This is the rear half of a hollow shaft that carries up to 3.3 N m at 5,200 rpm through a robot's forearm. Measure forward from the rear face of its ball bearing, which is 17 × 26 × 5 mm. Behind that face sits a belt pulley 14 mm long with a 17 mm bore, driven by a low key 5 × 3 × 12 mm centred at −7 and kept on by a 1 mm circlip. From 6 mm on, the shaft runs inside another tube with a 20 mm bore. At 325 mm it must join the front half, a tube of 18 mm with a 15 mm bore, 20 mm deep, and the joint is never undone. An 8 mm shaft turns inside at a different speed, in a needle bearing of 12 mm diameter that belongs between 1 and 13 mm. Five hundred are needed each year.

I start from drawn C45 tube, because boring 362 mm of solid bar would cost more than the rest of the work. The long middle stays at 18 mm outside and 11 inside, which leaves 1 mm round it and 1.5 mm round the inner shaft.

The rear is turned to 17.01 mm for pulley and ball bearing, and the step up to 18 mm is the bearing's shoulder. The circlip groove lies behind the pulley. Inside, a ground seat of 11.98 mm holds the needle bearing.

The key seat is the thin spot. With a low key sunk 1.5 mm, 1.0 mm of wall remains over the bore; a key sunk 3 mm would break through. Its flank carries 3,300 / 8.5 = 388 N on 10.5 mm², or 37 MPa.

At the front a 15.03 mm spigot, 19.5 mm long, is pressed into the other half. An interference of 0.03 mm gives roughly 46 MPa, which holds about ten times the torque without a pin.

The part in build123d (millimetres):

```python
"""Rear bend tube, along z with +z forward. The ball bearing's rear face, from which the brief measures, lies at z = -85."""

import math
from dataclasses import dataclass
from build123d import *

WAYS = {"+X": (1, 0, 0), "-X": (-1, 0, 0), "+Y": (0, 1, 0), "-Y": (0, -1, 0), "+Z": (0, 0, 1), "-Z": (0, 0, -1)}
LEAD_IN = 0.5


def facing(way, x=0, y=0, z=0, turn=0):
    """A face at x, y, z that looks that way. Its own x is the piece's x, or z if it looks along x."""
    plane = Plane((x, y, z), WAYS["+Z" if "X" in way else "+X"], WAYS[way])
    return Plane(plane.location * Rot(0, 0, turn))


def polar(radius, angle, x=0, y=0):
    return x + radius * math.cos(math.radians(angle)), y + radius * math.sin(math.radians(angle))


@dataclass(frozen=True)
class Turned:
    """A piece about z that begins at start; outside and inside are steps of (diameter, up to z)."""
    start: float
    outside: tuple
    inside: tuple = ()
    edge: float = LEAD_IN
    nose: float = 0  # a longer lead-in on the outside of its end

    @property
    def end(self):
        return self.outside[-1][1]

    def line(self, inner=False):
        """The corners (radius, z) along the outside or the inside, with the edges broken."""
        steps, out = (self.inside or ((0, self.end),), -1) if inner else (self.outside, 1)
        corners, z = [], self.start
        for k, (d, to) in enumerate(steps):
            for at, way, beside in ((z, 1, k - 1), (to, -1, k + 1)):
                rise = out * (d - steps[beside][0]) / 2 if 0 <= beside < len(steps) else 9
                edge = self.edge if d and rise >= 1.4 else 0
                if self.nose and at == self.end and not inner:
                    edge = self.nose
                corners += [(d / 2 - out * edge, at), (d / 2, at + way * edge)][::way] if edge else [(d / 2, at)]
            z = to
        return corners


BEND_JOINT = 240
REAR_BEND_TUBE = Turned(-103, ((17.01, -100.1), (16.2, -99), (17.01, -80), (18, BEND_JOINT), (15.03, 259.5)), ((11.98, -72), (11, 259.5)), 0.3)
KEY_WIDTH = 5
KEY_LENGTH = 12
KEY_SUNK = 1.5
BEND_KEY = (17, -92)
BEARINGS = {696: (6, 15, 5), 698: (8, 19, 6), 6000: (10, 26, 8), 6002: (15, 32, 9), 6004: (20, 42, 12), 6006: (30, 55, 13), 6200: (10, 30, 9), 6800: (10, 19, 5), 6803: (17, 26, 5), 6805: (25, 37, 7)}


def outline(corners, radius=0):
    """A face through corners (x, y); a third number, or else radius, rounds a corner."""
    with BuildSketch() as sketch:
        with BuildLine():
            Polyline(*[c[:2] for c in corners], close=True)
        make_face()
        for x, y, *own in corners:
            if r := (own or [radius])[0]:
                fillet(sketch.vertices().sort_by_distance((x, y, 0))[0], r)
    face = sketch.face()
    return face if face.normal_at().Z > 0 else -face


def teardrop(x0, r0, x1, r1, grow=0):
    """Two circles on x, and the tangents between them."""
    angle = math.degrees(math.acos((r0 - r1) / (x1 - x0)))
    a, b, c, d = polar(r0 + grow, angle, x0), polar(r0 + grow, -angle, x0), polar(r1 + grow, -angle, x1), polar(r1 + grow, angle, x1)
    return Face(Wire([Edge.make_three_point_arc(a, (x0 - r0 - grow, 0), b), Edge.make_line(b, c), Edge.make_three_point_arc(c, (x1 + r1 + grow, 0), d), Edge.make_line(d, a)]))


def spun(corners, plane=Plane.XY, mode=Mode.ADD):
    """Revolves corners (radius, height) about the plane's normal."""
    return revolve(plane.location * (Plane.XZ * outline(corners)), Axis(plane.origin, plane.z_dir), mode=mode)


def turn(piece):
    spun(piece.line() + piece.line(inner=True)[::-1])


def key_seat(d, z):
    """The floor of a key's seat on a shaft's +x side."""
    return facing("+X", d / 2 - KEY_SUNK, 0, z) * teardrop((KEY_WIDTH - KEY_LENGTH) / 2, KEY_WIDTH / 2, (KEY_LENGTH - KEY_WIDTH) / 2, KEY_WIDTH / 2)


def make_sleeve(bore, d, width, edge=0):
    with BuildPart() as sleeve:
        turn(Turned(0, ((d, width),), ((bore, width),), edge))
    return sleeve.part


def make_bearing(bore, d, width):
    """Inner and outer ring."""
    race = bore + 0.32 * (d - bore)
    return make_sleeve(bore, race, width), make_sleeve(race + 0.06, d, width, 0.3)


def at(z):
    return Pos(0, 0, z)


inner, outer = ({number: make_bearing(*sizes)[k] for number, sizes in BEARINGS.items()} for k in (0, 1))

with BuildPart() as tube:
    turn(REAR_BEND_TUBE)
    extrude(key_seat(*BEND_KEY), 2, mode=Mode.SUBTRACT)

result = tube.part
```
